Two of these go into every drive-tray handle, 600,000 a year. Each keeps a plastic face insert between the handle's two zinc cover plates.

Measured from the handle's mid-height, the plates' outer faces are at ±7.5 mm and their inner faces, at the rivet holes, at ±6.23. Each plate has a 1.9 hole with a counterbore 3.5 wide and 0.55 deep. The insert between them has a 2.0 hole. The thumb's push goes into the handle's ribs, so the fastener only stops the insert from sliding out. Nothing may stand above the plates, because flanges and neighbouring trays pass close by. Fitting it must not crack the painted casting.

The joint is lightly loaded and never undone, so a rivet is enough, and it needs no thread in the casting. It is cold-headed in aluminium 5052, soft enough to set with little force on the zinc.

The shank is 1.8 for the 1.9 holes. The head, 3.2 wide and 0.55 high, sits in its counterbore and ends flush. The tail is semi-tubular: a 1.2 bore leaves a wall of 0.3, which rolls outward instead of swelling the shank and splitting the plate. Rolled over, it is 2.8 wide and 0.35 high, so it stays 0.2 below the lower plate's face. The bore ends within the plate's thickness, and the shank through the insert stays solid.

The part in CadQuery (millimetres):

```python
"""Lever rivet."""

import cadquery as cq

HEIGHT = 15
MID = HEIGHT / 2
RIVET_HEAD_D = 3.2
RIVET_HEAD_H = 0.55
RIVET_D, RIVET_BORE, RIVET_BORE_END, RIVET_SET_D, RIVET_SET_H = 1.8, 1.2, -6.4, 2.8, 0.35  # semi-tubular, the tail rolled over

seat = RIVET_HEAD_H - MID
tail = seat - RIVET_SET_H

result = (
    cq.Workplane("XZ")
    .moveTo(0, RIVET_BORE_END)
    .lineTo(RIVET_BORE / 2, RIVET_BORE_END)
    .lineTo(RIVET_BORE / 2, tail + 0.3)
    .tangentArcPoint((RIVET_BORE / 2 + 0.3, tail), relative=False)
    .lineTo(RIVET_SET_D / 2 - 0.2, tail)
    .tangentArcPoint((RIVET_SET_D / 2, tail + 0.2), relative=False)
    .lineTo(RIVET_SET_D / 2, seat)
    .lineTo(RIVET_D / 2, seat)
    .lineTo(RIVET_D / 2, MID - RIVET_HEAD_H)
    .lineTo(RIVET_HEAD_D / 2, MID - RIVET_HEAD_H)
    .lineTo(RIVET_HEAD_D / 2, MID - 0.2)
    .tangentArcPoint((RIVET_HEAD_D / 2 - 0.2, MID), relative=False)
    .lineTo(0, MID)
    .close()
    .revolve(360, (0, 0, 0), (0, 1, 0))
)
```
